This panel closes a window in the back of a robot's column and carries every plug from outside. Datum: the window's middle, seen from behind, y up.

The window is 110 × 160 mm. M4 threads in the 7 mm column wall sit at (±62, ±78) and (±62, 0). The foot lies 94 mm below the datum, another lid 97 mm above.

It has to hold:

- two heavy-duty sockets, each with a 60 × 35 mm body opening and M4 screws on 83 × 32 mm; their levers are 57 mm high over all and must not touch
- D-sub sockets, 9 and 15 poles, with cut-outs of 20.5 × 11.4 and 28.8 × 11.4 mm and screws 25 and 33.3 mm apart
- two M12 and two M10 bulkhead air fittings
- an M4 earth point on the inside.

Hands push and pull the plugs with up to 100 N. Dry hall; 800 a year.

A flat plate does the job, so it is laser cut from 2 mm DC01 and zinc plated. At 138 × 176 mm it laps the window by 14 mm at the sides, where the six screws sit, and by 8 mm above and below.

The heavy sockets stand one above the other, at y −56 and 6. That is 62 mm apart, so their 57 mm levers clear each other by 5 mm. The D-subs share a row at y 48, and the air fittings one at y 68, where their nuts still fit inside the window.

The socket screws need threads that 2 mm sheet can't give. Eight 5.4 mm holes take pressed-in M4 nuts, and a 4 mm hole takes a pressed earth stud. These nine are reamed after cutting, because a press fit needs a truer hole than the laser leaves.

CAD program (build123d, mm):

```python
"""Connector panel."""

from build123d import *

CLEAR = {3: 3.4, 4: 4.5, 5: 5.5, 6: 6.6, 8: 9, 10: 11}
CUT = Mode.SUBTRACT
UP = (Align.CENTER, Align.CENTER, Align.MIN)


def both_sides(*points):
    return [(x, side * y) for x, y in points for side in (1, -1)]


def corners(x, y, centre=(0, 0)):
    return [(centre[0] + u, centre[1] + v) for u, v in both_sides((x, y), (-x, y))]


PANEL_WINDOW = (110, 160, 112)
WINDOW_R, PANEL_LAP, SHEET_T = 7, (14, 8), 2  # panel and lid overlap their windows at the sides, and above and below
CLINCH_HOLE = 5.4  # for an M4 clinch nut
PANEL_SCREWS = corners(62, 78) + [(62, 0), (-62, 0)]
POWER_SOCKET, SIGNAL_SOCKET, SOCKET_CUTOUT, SOCKET_SCREWS = (0, -56), (0, 6), (60, 35), corners(41.5, 16)  # size 10B bulkhead housings, 57 wide over their levers
PANEL_SUB_Y, PANEL_AIR_Y, EARTH_STUD = 48, 68, (-48, 45)
SUB_X, SUB_PITCH = {9: 22, 15: -19}, {9: 25, 15: 33.3}  # D-sub shells E and A, to IEC 60807-3
SUB_CUTOUT = {9: (20.5, 11.4), 15: (28.8, 11.4)}
AIR_X, AIR_THREAD = {6: 36, 4: 12}, {6: 12, 4: 10}


def rod(d, z0, z1, at=((0, 0),), mode=Mode.ADD, on=Plane.XY):
    """Cylinders from z0 to z1 at these points of a plane."""
    with Locations(*[on.location * Pos(x, y, min(z0, z1)) for x, y in at]):
        Cylinder(d / 2, abs(z1 - z0), align=UP, mode=mode)


def air_points(y):
    """Tube size and place of the four air fittings in a row."""
    return [(tube, (side * x, y)) for tube, x in AIR_X.items() for side in (1, -1)]


def user_cutouts(sub_y, air_y):
    """Openings for the two D-sub sockets, with ears for their jack posts, and for the four air fittings."""
    with BuildSketch() as s:
        for pins, x in SUB_X.items():
            with Locations((x, sub_y)):
                RectangleRounded(*SUB_CUTOUT[pins], 2)
                SlotCenterToCenter(SUB_PITCH[pins], CLEAR[3])
        for tube, at in air_points(air_y):
            with Locations(at):
                Circle(AIR_THREAD[tube] / 2 + 0.15)
    return s.sketch


def window_cover(window, screws):
    with BuildSketch() as s:
        RectangleRounded(window[0] + 2 * PANEL_LAP[0], window[1] + 2 * PANEL_LAP[1], WINDOW_R)
        with Locations(*screws):
            Circle(CLEAR[4] / 2, mode=CUT)
    return s.sketch


def connector_panel_blank():
    with BuildSketch() as s:
        add(window_cover(PANEL_WINDOW, PANEL_SCREWS))
        add(user_cutouts(PANEL_SUB_Y, PANEL_AIR_Y), mode=CUT)
        with Locations(POWER_SOCKET, SIGNAL_SOCKET):
            RectangleRounded(*SOCKET_CUTOUT, 2, mode=CUT)
    return s.sketch.face()


SOCKET_NUTS = [(x + u, y + v) for x, y in (POWER_SOCKET, SIGNAL_SOCKET) for u, v in SOCKET_SCREWS]

with BuildPart() as p:
    extrude(connector_panel_blank(), SHEET_T)
    rod(CLINCH_HOLE, 0, SHEET_T, SOCKET_NUTS, CUT)
    rod(4, 0, SHEET_T, [EARTH_STUD], CUT)

result = p.part
```
